A small robot's forearm is split along its middle plane, and this right half takes half the load of a 0.5 kg tool hung 150 mm from the elbow, at the wrist. From the elbow's axis and the split, its head passes outside the upper arm, which reaches 11.5 mm from the split, and inside a plate at 16.3 mm; it turns on a flanged bearing of 4 × 9 × 4 mm with a 10.3 × 1 mm flange, and so does the wrist end, between wrist bosses that start 11.1 mm from the split. A 4 × 16 mm pin, 21 mm behind the elbow on the line from the wrist, carries a 4 mm thick drive rod centred on the split, with up to 345 N; the left half is joined by M2.5 screws that come from its side and reach 5 mm in, the link should be light, and 1000 are required per year.

Splitting the forearm lets it close round the upper arm and the rod, and every inner face can be reached by a mill. I cut this half from 6061 bar. The inner side comes first, with all eyes and pin holes in one set-up, so the 150 mm and 21 mm distances don't depend on a second clamping.

The head is 15 mm deep, with a room of 12 mm inside. That leaves a 3 mm ear for the elbow's bearing and 0.5 mm beside the upper arm. Toward the wrist the outside is scooped down to 10.5 mm, and a spot face at 10.1 mm seats the wrist's bearing.

A 7 mm boss brings the tail pin's support to within 0.05 mm of the rod. The pin is pressed in 6 mm deep here, and a 3 mm dowel toward the wrist 5 mm deep, so the two align the halves.

Three M2.5 threads are spread along the length. Between them, three pockets save weight and leave an outer skin of at least 2 mm behind their floors. The walls along the bar's upper and lower edges are thinner, down to about 1.5 mm above the pocket nearest the elbow.

The model, in FreeCAD:

```python
"""Right forearm."""

import math

import FreeCAD as App
import Part
from FreeCAD import Vector

PITCH = {2: 0.4, 2.5: 0.45, 3: 0.5, 4: 0.7}  # ISO metric coarse threads
PRESS = 0.02
FIT = 0.01


def tapped(m, depth):
    """The wall of a blind tapped hole, as (radius, depth) from its mouth inward."""
    drill = (m - PITCH[m]) / 2
    return [(m / 2, 0), (m / 2, depth), (drill, depth), (drill, depth + 3 * PITCH[m])]


def pressed(d, depth, blind=False, tight=PRESS):
    """Takes a bought pin, with a lead-in."""
    r, sink = (d - tight) / 2, (d + 0.6) / 2
    wall = [(sink, 0), (r, sink - r), (r, depth)]
    if blind:
        wall += [(r - 0.1, depth), (r - 0.1, depth + 0.7)]
    return wall


def polar(r, angle, centre=(0, 0)):
    return centre[0] + r * math.cos(math.radians(angle)), centre[1] + r * math.sin(math.radians(angle))


LINK = 150  # upper arm, forearm and the three links that run beside them
CRANK_R = 21
B684 = (4, 9, 4)
FLANGE_D = 10.3
PIN_D = B684[0]
BOSS_D = 7
ROD_T = 4
HEAD_X, HEAD_ROOM, BAR_X, HEAD_R = 15, 12, 10.5, 15
BULGE_X, BULGE_SWEEP = 6.5, 78  # the sides round in from there through this angle
SCOOP_END, SCOOP_R, SCOOP_SLOPE = -65, 90, 2  # the head is scooped down to the bar, which it meets at this slope
HUMP, HUMP_R = (-15, 19.5), 7.5
FORE_SEAM = [(CRANK_R, 0, 5), (-2, 20.3, 2.2), (-6.7, 26.4, -3.2), (*HUMP, HUMP_R), (-28, 24.2, -5), (-37, 14, 8), (-LINK, 0, 6.2), (-44, -4.3, -14), (0, 0, HEAD_R)]
FORE_CHEEK = [(CRANK_R, 0, 4.4), (-2, 19.3, 1.2), (-7.2, 23.4, -3.6), (*HUMP, 3.4), (-27.5, 23.5, -7.5), (-37, 11, 5.5), (-LINK, 0, 2.5), (-44, -4.3, -15.2), (0, 0, HEAD_R - 1.5)]
TIP_X = BAR_X - 0.4  # spot faces for the wrist's bearings
FORE_SCREWS, FORE_DOWEL = [HUMP, (-77, 10.8), (-131, 2.8)], (-104, 6.8)


def band(x, *circles):
    """The face at x inside a band laid anticlockwise round circles (y, z, r); r < 0 is a hollow, r = 0 a sharp corner."""
    pairs = list(zip(circles, circles[1:] + circles[:1]))
    ways = [math.degrees(math.atan2(b[1] - a[1], b[0] - a[0]) - math.acos((a[2] - b[2]) / math.dist(a[:2], b[:2]))) for a, b in pairs]
    edges = []
    for (a, b), before, way in zip(pairs, ways[-1:] + ways, ways):
        sweep = (way - before) % 360 if a[2] > 0 else -((before - way) % 360)
        if a[2]:
            edges.append(Part.Arc(*(Vector(x, *polar(a[2], before + f * sweep, a)) for f in (0, 0.5, 1))).toShape())
        edges.append(Part.LineSegment(Vector(x, *polar(a[2], way, a)), Vector(x, *polar(b[2], way, b))).toShape())
    return Part.Face(Part.Wire(edges))


def rounded(x, *points):
    """A polygon at x, anticlockwise, through corners (y, z) or (y, z, fillet radius)."""
    circles = []
    for a, b, c in zip(points[-1:] + points[:-1], points, points[1:] + points[:1]):
        corner = Vector(b[0], b[1], 0)
        u = (Vector(a[0], a[1], 0) - corner).normalize()
        v = (Vector(c[0], c[1], 0) - corner).normalize()
        r = b[2] if len(b) > 2 else 0
        turn = v.cross(u).z
        centre = corner + (u + v) * (r / abs(turn)) if r else corner
        circles.append((centre.x, centre.y, math.copysign(r, turn)))
    return band(x, *circles)


def disc(d, start, end, at):
    """A cylinder along x, from start to end."""
    return Part.makeCylinder(d / 2, abs(end - start), Vector(min(start, end), *at), Vector(1, 0, 0))


def hole(level, way, point, wall):
    """A hole whose mouth lies at x = level, going in along x (way 1) or against it (way -1)."""
    pieces = []
    for (r0, z0), (r1, z1) in zip(wall, wall[1:]):
        if z1 > z0:
            base, axis = Vector(level + way * z0, *point), Vector(way, 0, 0)
            if r0 == r1:
                pieces.append(Part.makeCylinder(r0, z1 - z0, base, axis))
            else:
                pieces.append(Part.makeCone(r0, r1, z1 - z0, base, axis))
    return pieces[0].multiFuse(pieces[1:]).removeSplitter()


TAIL = (CRANK_R, 0)
FORE_THREAD = tapped(2.5, 6)


def forearm_section(angle):
    """On the way from the seam's outline to the cheek's, along an arc of an ellipse."""
    turn, whole = math.radians(angle), math.radians(BULGE_SWEEP)
    f, x = (1 - math.cos(turn)) / (1 - math.cos(whole)), BULGE_X + (HEAD_X - BULGE_X) * math.sin(turn) / math.sin(whole)
    return band(x, *(tuple(u + f * (v - u) for u, v in zip(a, b)) for a, b in zip(FORE_SEAM, FORE_CHEEK))).OuterWire


def forearm_body():
    """The outside of the right half: a bulging head, which a hollow scoop takes down to the bar."""
    body = band(0, *FORE_SEAM).extrude(Vector(BULGE_X, 0, 0))
    bulge = Part.makeLoft([forearm_section(BULGE_SWEEP * k / 6) for k in range(7)], True, False, False, 8)
    centre = polar(SCOOP_R, -SCOOP_SLOPE, (BAR_X, SCOOP_END))
    start = Vector(BAR_X, SCOOP_END, -LINK)
    middle = Vector(*polar(SCOOP_R, 135, centre), -LINK)
    end = Vector(*polar(SCOOP_R, 90, centre), -LINK)
    arc = Part.Arc(start, middle, end).toShape()
    sides = Part.makePolygon([end, Vector(end.x, -2 * LINK, -LINK), Vector(BAR_X, -2 * LINK, -LINK), start])
    scoop = Part.Face(Part.Wire([arc] + sides.Edges)).extrude(Vector(0, 0, 2 * LINK))
    return body.fuse(bulge).cut(scoop)


part = forearm_body()
room = rounded(0, (-48, -6), (-48, -30), (40, -30), (40, 30), (1, 30), (1, 12.5, 3.5), (-22, 8.2, 8))  # room for the upper arm
part = part.cut(room.extrude(Vector(HEAD_ROOM, 0, 0)))
part = part.fuse(disc(BOSS_D, HEAD_ROOM, ROD_T / 2 + 0.05, TAIL))
for ends in [((-45, 15.4, 3.8), (-68, 12, 3.8)), ((-86, 9.4, 3.8), (-96, 7.9, 3.8)), ((-112, 5.6, 3.8), (-122, 4.1, 3.8))]:
    part = part.cut(band(0, *ends).extrude(Vector(BAR_X - 2, 0, 0)))
part = part.cut(hole(HEAD_X, -1, (0, 0), pressed(B684[1], HEAD_X - HEAD_ROOM, tight=FIT)))
part = part.cut(disc(FLANGE_D + 3, BAR_X, TIP_X, (-LINK, 0)))
part = part.cut(hole(TIP_X, -1, (-LINK, 0), pressed(B684[1], TIP_X, tight=FIT)))
part = part.cut(hole(ROD_T / 2 + 0.05, 1, TAIL, pressed(PIN_D, 6.2, True)))
part = part.cut(hole(0, 1, FORE_DOWEL, pressed(3, 5.2, True)))
for point in FORE_SCREWS:
    part = part.cut(hole(0, 1, point, FORE_THREAD))

result = part.removeSplitter()
Part.show(result)
```
